With this knob, 30,000 a year, the owner of a robotic mower sets the cutting height: 288° of turn in eight clicks, under 1 N m, often with wet hands and in full sun. Heights are from the lawn, on the spindle's axis: the knob stands in a dish 83 mm across with its floor at 185; a 14 mm spindle ends in an 11 mm hexagon from 189 to 197, tapped by a 2.9 mm screw; a fixed bearing boss, 21.6 mm across, reaches 187.7 and holds a 14 × 2 mm O-ring from 183.5 up in its 17.2 mm bore. The spindle can move 1.3 mm up or down, and a pointer label of 45 × 0.5 mm goes on top.

Wet fingers need a large grip and the sun needs a weatherproof plastic, so the knob is moulded in ASA, 68 mm across its foot. That leaves over 7 mm to the dish's wall for the fingertips, and twelve flutes keep them from slipping.

A hexagonal socket, 8 mm deep, carries the torque; the screw only holds the knob down. Its head lies in a well that the label covers, and the label sits in a recess of its own thickness, so no edge catches a nail.

The spindle's end play sets the heights underneath. Foot and hub both stand 1.3 mm above the dish and the boss, as much as that play, so the knob can at most touch them. A thin collar under the hub reaches into the boss to 1.3 mm above the O-ring, and so keeps the ring from creeping out. The knob is hollow, with walls of about 3 mm, and parts at its foot. Behind the flutes the skirt thins to 1.5 mm, where 1 N m still shears it by only about 0.1 MPa.

CAD program (build123d, mm):

```python
"""Height dial. The collar under its hub keeps the spindle's O-ring in the bearing boss."""

import math
from build123d import *

wall = 3
fine_lean = math.tan(math.radians(0.7))
small_clear_d = 3.2
spindle_d, spindle_af, spindle_z, spindle_ring = 14, 11, (189, 197), (14, 2)
end_play = 1.3
spindle_ring_z = 183.5
dial_r, dial_z, dial_top, flutes, flute_d, label_d, label_t = 33.5, 186.3, 203, 12, 16, 45, 0.5


def polar(r, angle, y=0):
    return r * math.cos(math.radians(angle)), y + r * math.sin(math.radians(angle))


def flat(points, plane=Plane.XY, radii=None):
    """A polygon on a plane; its corners are rounded by the radii, or by a point's third number."""
    face = Face(Wire.make_polygon([point[:2] for point in points]))
    if face.normal_at().Z < 0:
        face = -face
    for point, r in zip(points, radii or [sum(point[2:]) for point in points]):
        if r:
            face = face.fillet_2d(r, [min(face.vertices(), key=lambda v: (Vector(v) - Vector(*point[:2])).length)])
    return plane * face


def profile(points, angle=0):
    """Half a section through the z axis: radius, height."""
    return Rot(Z=angle) * flat(points, Plane.XZ)


def ruled(sections):
    """A solid ruled through the sections, its flat sides true planes."""
    def straight(face):
        return all(edge.length - (edge @ 0 - edge @ 1).length < 1e-6 for edge in face.edges())

    faces = Solid.make_loft([section.outer_wire() for section in sections], ruled=True).faces()
    return Solid(Shell([Face(Wire.make_polygon([edge @ 0 for edge in face.outer_wire().order_edges()])) if face.is_planar and straight(face) else face
                        for face in faces]))


def post(x, y, d, root, tip, slope=fine_lean):
    """An upright round from root to tip; d is its size at the tip."""
    plane, height = Plane((x, y, root), z_dir=(0, 0, tip - root)), abs(tip - root)
    return Solid.make_cone(d / 2 + slope * height, d / 2, height, plane) if slope else Solid.make_cylinder(d / 2, height, plane)


def bore(x, y, d, start, end):
    return post(x, y, d, start, end, 0)


def hexagon(af, root, tip, slope=0.0):
    """A hexagon from root to tip; af is its size across flats at the tip."""
    sizes = ((af + 2 * slope * abs(tip - root), root), (af, tip))
    return ruled([flat([polar(size / math.sqrt(3), 60 * k) for k in range(6)], Plane.XY.offset(z)) for size, z in sizes])


floor, shoulder, collar = spindle_z[1] + 2, dial_top - 3.5, spindle_ring_z + spindle_ring[1] + end_play
with BuildPart() as dial:
    revolve(profile([(0, dial_top - label_t), (label_d / 2 + 0.2, dial_top - label_t), (label_d / 2 + 0.3, dial_top), (dial_r - 6, dial_top),
                     (dial_r - 0.8, shoulder), (dial_r - 0.3, dial_z + 2.5), (dial_r + 0.6, dial_z + 0.6), (dial_r + 0.6, dial_z),
                     (dial_r - 3.2, dial_z), (dial_r - 4, shoulder - 1.4), (dial_r - 6.8, dial_top - wall), (9, dial_top - wall),
                     (8.8, spindle_z[0]), (spindle_d / 2 + 1.35, spindle_z[0]), (spindle_d / 2 + 1.3, collar), (spindle_d / 2 + 0.15, collar),
                     (spindle_d / 2 + 0.1, spindle_z[0]), (0, spindle_z[0])]), Axis.Z)
    flute = Solid.make_loft([Wire.make_circle(flute_d / 2, Plane((dial_r + out, 0, z)))
                             for out, z in ((8.8, dial_z + 0.8), (6.1, dial_z + 2.8), (5.3, dial_top + 1))], ruled=True)
    add([Rot(Z=(k + 0.5) * 360 / flutes) * flute for k in range(flutes)], mode=Mode.SUBTRACT)
    add([hexagon(spindle_af + 0.1, *spindle_z, fine_lean), bore(0, 0, small_clear_d, spindle_z[0], dial_top),
         post(0, 0, 8, dial_top, floor)], mode=Mode.SUBTRACT)

result = dial.part
```
